Please design one blade of a two-blade drone propeller that turns anticlockwise seen from above. The datum is the blade's pivot, 21 mm from the shaft.

It swings on a fixed 8 mm bush between two plates 10 mm apart. A 1 mm washer lies below it; above are a 0.25 mm shim and a disc spring that works at 0.55 mm. All of them are 16 mm across. Four spacers, 6 mm thick, stand on a 20 mm circle round the shaft, at 45° to the blades' line. The blade must fold at least 90° either way past them.

The pair lifts 41 N in hover, near 3,820 rpm, and 90 N at 5,670 rpm. Neighbouring shafts are 702 mm apart, so stay inside a 600 mm circle. The hub holds 2 kN a blade. Blades meet spray and grit. Output: 12,000 a year.

Pull at the eye governs the root. A blade of about 40 g with its centre 125 mm from the shaft pulls with 0.04 × 0.125 × 594² = 1.8 kN at full speed. The washers leave 8.2 mm for the eye, so bearing on the bush is 1,800 / (8 × 8.2) = 27 MPa. The eye is 24 mm across and clears the nearest spacer by 0.6 mm. Its net section carries 16 MPa.

PA6-GF30 takes this, and moulding repeats the twisted shape 12,000 times a year. The gate is at the root, so the fibres run along the blade.

The tip is 271 mm from the pivot, for a 584 mm propeller. The chord peaks at 51 mm, 80 mm out, at a pitch of 19°, and falls to 15 mm at 7°. Thickness goes from 5.7 to 1.6 mm. The trailing edge stays 0.9 mm thick so that the mould fills.

The model, in CadQuery:

```python
"""CCW blade."""

import math
import cadquery as cq

ROOT_R = 12
ROOT_T = 8.2
SHANK_T = 6
SHANK_HALF = 10
SHANK_X = 14
CAMBER = 0.055
NOSE_LAND, TAIL_LAND = 0.4, 0.9  # the thinnest edges that fill
BUSH_D = 8
BLADE_WASHER_D = 16
BLADE_ROWS = [(13, 19.2, 0, 5.7, 0), (30, 26, 11, 5.7, -1), (50, 41, 21, 4.7, -4), (80, 51, 19, 4.2, -6), (130, 48, 13, 3.8, -5),
              (190, 38, 10, 3, -3), (240, 27, 8, 2.2, -2), (271, 15, 7, 1.6, -3)]
BLADE_FORM = [(0, 0, 0), (0.03, 0.38, 0.42), (0.1, 0.74, 0.8), (0.3, 1, 1), (0.65, 0.68, 1), (0.9, 0.23, 0.72), (1, 0, 0)]


def slope(angle):
    return math.tan(math.radians(angle))


def polar(r, angle):
    return r * math.cos(math.radians(angle)), r * math.sin(math.radians(angle))


def blade_section(hand, x, chord, pitch, thick, sweep):
    """A cambered aerofoil with a round nose and a narrow land at each edge; the leading edge is at +y for hand 1. At the root it fills the shank."""
    def point(share, rise):
        along = (0.5 - share) * chord
        return hand * (sweep + polar(along, pitch)[0]), polar(along, pitch)[1] + rise
    camber, root = CAMBER * (chord - BLADE_ROWS[0][1]), x == BLADE_ROWS[0][0]
    form = [(share, shank if root else foil, NOSE_LAND if share < 0.5 else TAIL_LAND) for share, foil, shank in BLADE_FORM]
    upper, lower = ([point(s, camber * 4 * s * (1 - s) + side * (land + f * (thick - land)) / 2) for s, f, land in form]
                    for side in (1, -1))
    return (
        cq.Workplane("YZ", origin=(x, 0, 0))
        .spline(upper)
        .lineTo(*lower[-1])
        .spline(lower[-2::-1], includeCurrent=True)
        .close()
        .val()
    )


hand = 1

blade = cq.Workplane(obj=cq.Solid.makeLoft([blade_section(hand, *row) for row in BLADE_ROWS]))

shank = (
    cq.Workplane("XY")
    .center(SHANK_X / 2, 0)
    .rect(SHANK_X, 2 * SHANK_HALF)
    .extrude(SHANK_T / 2, both=True, taper=1)
)

collar_r = (BLADE_WASHER_D - 1) / 2  # a collar strengthens the eye
eye = (
    cq.Workplane("XZ")
    .polyline([
        (0, 0),
        (ROOT_R, 0),
        (ROOT_R - SHANK_T / 2 * slope(1), SHANK_T / 2),
        (collar_r - SHANK_T / 2 * slope(1), SHANK_T / 2),
        (collar_r - ROOT_T / 2 * slope(1), ROOT_T / 2),
        (0, ROOT_T / 2),
    ])
    .close()
    .revolve(360, (0, 0, 0), (0, 1, 0))
    .mirror("XY", union=True)
)

bore = cq.Workplane("XY").circle((BUSH_D + 0.2) / 2).extrude(ROOT_T, both=True)

result = blade.union(shank).union(eye).cut(bore)
```
